Inside a toy's flat gearbox, one double gear has to slow 2,530 rpm to 745 and then hand on to a last stage of the same ratio, 3.4. Stalled, it carries at most 0.85 mN m. It runs dry, loose on a fixed 0.8 mm steel pin.

Widths count from the gearbox's middle plane, in mm. The walls are at ±3.1, and the room round the pin is 11.2 across. All teeth are module 0.3, 20 degrees; small gears are shifted by +0.35 and large ones by -0.35.

Driving side, 6.6 away: ten teeth from -1.85 to 2.95, beside a 10.7 disc from -2.75 to -1.86 whose face teeth reach -1.23.

Driven side, also 6.6 away: 34 teeth from -0.6 to 0.8, on a 2 mm axle with a 2.8 collar from 0.8 to 1.3.

Quantity: 60,000 a year.

The ratio gives 34 teeth to be driven and ten to drive. What takes thought is where they sit across the width, because both neighbouring shafts are close.

The large wheel is 10.6 mm across and reaches to 1.3 mm from the driven axle's centre. That clears the 2 mm axle but not its collar, so the wheel lies from 1.7 to 2.7, beyond the collar.

The ten teeth run from -0.9 to 1.7. They cover the driven gear and stop 0.3 mm short of the crown gear's face teeth. Beyond them only a 2.2 mm hub goes on, which passes the disc's rim with 0.15 mm to spare.

The hub is 5.9 mm long in all. It keeps the gear upright on its pin and leaves 0.15 mm to each wall. The bore is 0.86 mm, for 0.06 mm of play. Moulded acetal needs no oil, and at stall the small teeth see about 0.85 / 1.5 = 0.57 N.

The part in build123d (millimetres):

```python
"""Middle gear."""

import math
from build123d import *

DRAFT = 0.7
PEG_L = 2.8
LEAD_IN = 0.3
MODULE, PRESSURE, SHIFT, BACKLASH = 0.3, 20, 0.35, 0.06
PINION_Z = 10
WHEEL_Z = 34
GEAR_END = 2.95
MIDDLE_WHEEL = (1.7, 2.7)
OUTPUT_WHEEL = (-0.6, 0.8)
GEAR_HUB_D = 2.2
GEAR_PIN = (0.8, 8)
GEAR_PLAY = 0.06


def post(at, way, d, length, draft=DRAFT):
    """A round post of diameter d at its free end, thickening along way."""
    plane = Plane(at, z_dir=way)
    return Solid.make_cone(d / 2, d / 2 + length * math.tan(math.radians(draft)), length, plane) if draft else Solid.make_cylinder(d / 2, length, plane)


def socket(at, way, d, depth=PEG_L + 0.3):
    """What is cut for a pin: a round hole with a lead-in."""
    with BuildPart() as hole:
        plane = Plane(at, z_dir=way)
        with BuildSketch(Plane(at, plane.x_dir, -plane.y_dir)):
            Polygon((0, 0), (d / 2 + LEAD_IN / 2, 0), (d / 2, LEAD_IN), (d / 2, depth), (0, depth), align=None)
        revolve(axis=Axis(at, way))
    return hole.part


UP = (0, 0, 1)
DOWN = (0, 0, -1)


def polar(r, angle):
    return (r * math.cos(angle), r * math.sin(angle))


def shift_of(teeth):
    return -SHIFT if teeth == WHEEL_Z else SHIFT


def base_radius(teeth):
    return MODULE * teeth / 2 * math.cos(math.radians(PRESSURE))


def half_tooth(teeth, r):
    """Half the angle that an involute tooth takes up at radius r. Pinions are shifted out; wheels are shifted in, and give the backlash."""
    phi, at, thinning = math.radians(PRESSURE), math.acos(min(base_radius(teeth) / r, 1)), BACKLASH if teeth == WHEEL_Z else 0
    return (math.pi / 2 + 2 * shift_of(teeth) * math.tan(phi) - thinning / MODULE) / teeth + math.tan(phi) - phi - math.tan(at) + at


def gear_radii(teeth):
    """Root and tip of full-depth teeth."""
    middle = MODULE * (teeth / 2 + shift_of(teeth))
    return middle - 1.25 * MODULE, middle + MODULE


def teeth_between(teeth, z0, z1):
    (root, tip), base = gear_radii(teeth), base_radius(teeth)
    flank = [(r, half_tooth(teeth, r)) for r in (root, base, base + 0.45 * (tip - base), tip)]
    with BuildPart() as gear:
        with BuildSketch(Plane.XY.offset(z0)):
            with BuildLine():
                for turn in (2 * math.pi * k / teeth for k in range(teeth)):
                    rising, falling = ([polar(r, turn + way * a) for r, a in flank] for way in (-1, 1))
                    Line(*rising[:2])
                    ThreePointArc(*rising[1:])
                    Line(rising[-1], falling[-1])
                    ThreePointArc(*falling[:0:-1])
                    Polyline(falling[1], falling[0], polar(root, turn + 2 * math.pi / teeth - flank[0][1]))
            make_face()
        extrude(amount=z1 - z0, dir=UP)
    return gear.part


def bore(d, z0, z1):
    return socket((0, 0, z1), DOWN, d, z1 - z0)


with BuildPart() as gear:
    add([teeth_between(WHEEL_Z, *MIDDLE_WHEEL), teeth_between(PINION_Z, OUTPUT_WHEEL[0] - 0.3, MIDDLE_WHEEL[0])])
    add(post((0, 0, -GEAR_END), UP, GEAR_HUB_D, 2 * GEAR_END, 0))
    add(bore(GEAR_PIN[0] + GEAR_PLAY, -GEAR_END, GEAR_END), mode=Mode.SUBTRACT)

result = gear.part
```
